- Covers the disc well of a portable CD player. Opens by itself to 55° or more; a finger shuts it.
- Datum: middle of the hinge axis; x along it, y rearward, z up; mm, lid shut.
- Hinge pins: 5.4 diameter, 4 long, outward from x = ±51. Deck at z -7.
- Spring: pushes up with 9 N at x 56, 16 in front of the axis, under the lid.
- Damper: a 2.4 thick blade on the axis, at x 14.5 to 18.5.
- Latch: slot 3.4 x 10.6 at (30, -119); its pawl enters along x, between z -2 and 0.5. The lid's front dips 2.3 to release it.
- Disc clamp: carried in a plastic dish of 84.2 inside diameter, on the axis (-17, -60.8), rim up to z 13.5.
- Round key pad: radius 18 at (-71.4, -129).
- 70 °C storage; 100,000 a year.

ABS, injection moulded, gives a stiff, good-looking shell at this volume. It is 12 mm deep with 2.5 mm walls, and its front edge curves round the key pad.

The lid needs no separate stop. Its rear edge lies 10 mm behind the axis and 4 above it, so it meets the deck at asin(7/10.8) + atan(4/10) = 62°.

Two lugs with 5.7 mm eyes hang below the rim, where side pins in a straight mould can form them. A third lug is slotted 2.5 mm wide from below and drops over the damper's blade. A small rib keeps the spring's leg in place.

The latch tongue is 2.2 mm thick and has a window from z -2 to 2.8. Its lower edge catches under the pawl, and the height above the pawl leaves room for the 2.3 mm dip.

A ring of 83.6 mm centres the clamp's dish, which is welded on. A 4 mm post above the clamp limits how far it can rise.

The part in FreeCAD (millimetres):

```python
"""CD lid."""

import FreeCAD as App
import Part
from FreeCAD import Vector
from math import acos, atan2, cos, hypot, radians, sin, tan, tau

WALL = 2.5
PAD_BULGE = (88, 109, 18)
DISC = (127, 187)
HINGE_Z = 209
LID_RIM = 213
LID_TOP = 225
LID_FRONT = 121
LID_TAIL = 10
PIN_D = 5.4
SKEW = 12  # the hinge lies aslant on the player
PLACE = App.Placement(Vector(131, 250, HINGE_Z), App.Rotation(Vector(0, 0, 1), SKEW))
SPAN = 51
LATCH = (30, -119)
FORK_IN = 34.5
BLADE_T = 2.4


def local(x, y):
    """A point of the deck, seen from the hinge."""
    p = PLACE.inverse().multVec(Vector(x, y, 0))
    return p.x, p.y


def belt(circles, z, inset=0):
    """The closed outline round a list of circles."""
    circles = [(u, v, r - inset) for u, v, r in circles]
    ahead = circles[1:] + circles[:1]
    normals = [
        atan2(d - b, c - a) - acos((p - q) / hypot(c - a, d - b))
        for (a, b, p), (c, d, q) in zip(circles, ahead)
    ]

    def on(circle, angle):
        u, v, r = circle
        return Vector(u + r * cos(angle), v + r * sin(angle), z)

    edges = []
    for k, circle in enumerate(circles):
        a, b = normals[k - 1], normals[k]
        sweep = (b - a) % tau if circle[2] > 0 else -((a - b) % tau)
        edges.append(Part.Arc(on(circle, a), on(circle, a + sweep / 2), on(circle, b)).toShape())
        edges.append(Part.LineSegment(on(circle, b), on(ahead[k], b)).toShape())
    return Part.Wire(edges)


def peg(u, v, d, a, b, draft):
    """A round peg from a to b, narrowing toward b."""
    r = d / 2
    return Part.makeCone(r, r - (b - a) * tan(radians(draft)), b - a, Vector(u, v, a))


def rib(x, y, length, width, tip, root, angle=90, draft=0.6):
    """A round-ended rib that widens from its tip to its root."""
    dx = length / 2 * cos(radians(angle))
    dy = length / 2 * sin(radians(angle))
    ends = [(x - dx, y - dy, width / 2), (x + dx, y + dy, width / 2)]
    growth = abs(root - tip) * tan(radians(draft))
    return Part.makeLoft([belt(ends, tip), belt(ends, root, -growth)], True, True)


def lid_body(inset):
    """The lid is built about its hinge."""
    y = LID_FRONT + 5
    plan = [
        (*local(70, y), 5),
        (*local(*PAD_BULGE[:2]), -0.8 - PAD_BULGE[2]),
        (*local(106, y), 5),
        (*local(199, y), 5),
        (59, LID_TAIL - 5, 5),
        (-60, LID_TAIL - 5, 5),
    ]
    rim, top, slope = LID_RIM - HINGE_Z, LID_TOP - HINGE_Z - inset, tan(radians(3))
    lower = belt(plan, rim - inset, inset - inset * slope)
    upper = belt(plan, top, inset + (top - rim) * slope)
    body = Part.makeLoft([lower, upper], True, True)
    top_face = max(body.Faces, key=lambda f: f.CenterOfMass.z)
    body = body.makeFillet(3 - inset, top_face.Edges)

    foot = LID_FRONT - 12
    profile = Part.makePolygon([
        Vector(-220, foot, 212 - 1.15 * inset),
        Vector(-220, foot + 36, 231.5 - 1.15 * inset),
        Vector(-220, foot, 235),
        Vector(-220, foot, 212 - 1.15 * inset),
    ])
    bevel = Part.Face(profile).extrude(Vector(440, 0, 0))
    bevel.Placement = PLACE.inverse()
    return body.cut(bevel)


def lug(x, roof):
    outline = belt([(0, 0, PIN_D), (4.6, roof, 1.5), (-4.6, roof, 1.5)], 0)
    web = Part.Face(outline).extrude(Vector(0, 0, 6))
    # Stand the outline up in the YZ plane
    web.Placement = App.Placement(Vector(x - 3, 0, 0), App.Rotation(Vector(1, 1, 1), 120))
    return rib(x, 0, 16, 2.7, -6, roof + 1).common(web)


roof, (x, y), fork = LID_TOP - HINGE_Z - WALL, LATCH, SPAN - FORK_IN
lid = lid_body(0).cut(lid_body(WALL))

# Eyes for the hinge pins.
eye = SPAN + 1.7
lid = lid.fuse(lug(eye, roof)).fuse(lug(-eye, roof))
lid = lid.cut(
    Part.makeCylinder((PIN_D + 0.3) / 2, 2 * (eye + 2), Vector(-eye - 2, 0, 0), Vector(1, 0, 0))
)

lid = lid.fuse(lug(fork, roof).cut(rib(fork, 0, 10, BLADE_T + 0.1, 2.7, -6, angle=0)))

# The latch and its window
latch = rib(x, y, 6, 2.2, -4, roof + 0.5)
tip_face = min(latch.Faces, key=lambda f: f.CenterOfMass.z)
lid = lid.fuse(latch.makeFillet(0.8, tip_face.Edges))
lid = lid.cut(Part.makeBox(101.5, 4, 4.8, Vector(x - 1.5, y - 2, -2)))

lid = lid.fuse(rib(SPAN + 6.6, -7.5, 5, 1.2, roof - 7, roof + 0.5))  # seats the spring's leg

u, v = local(*DISC)
for d in (83.6, 108):
    ring = peg(u, v, d, roof - 3, roof + 0.5, -1).cut(peg(u, v, d - 3, roof - 3, roof + 0.5, 1))
    lid = lid.fuse(ring)
lid = lid.fuse(peg(u, v, 4, 9, roof + 0.5, -1))

result = lid.removeSplitter()
Part.show(result)
```
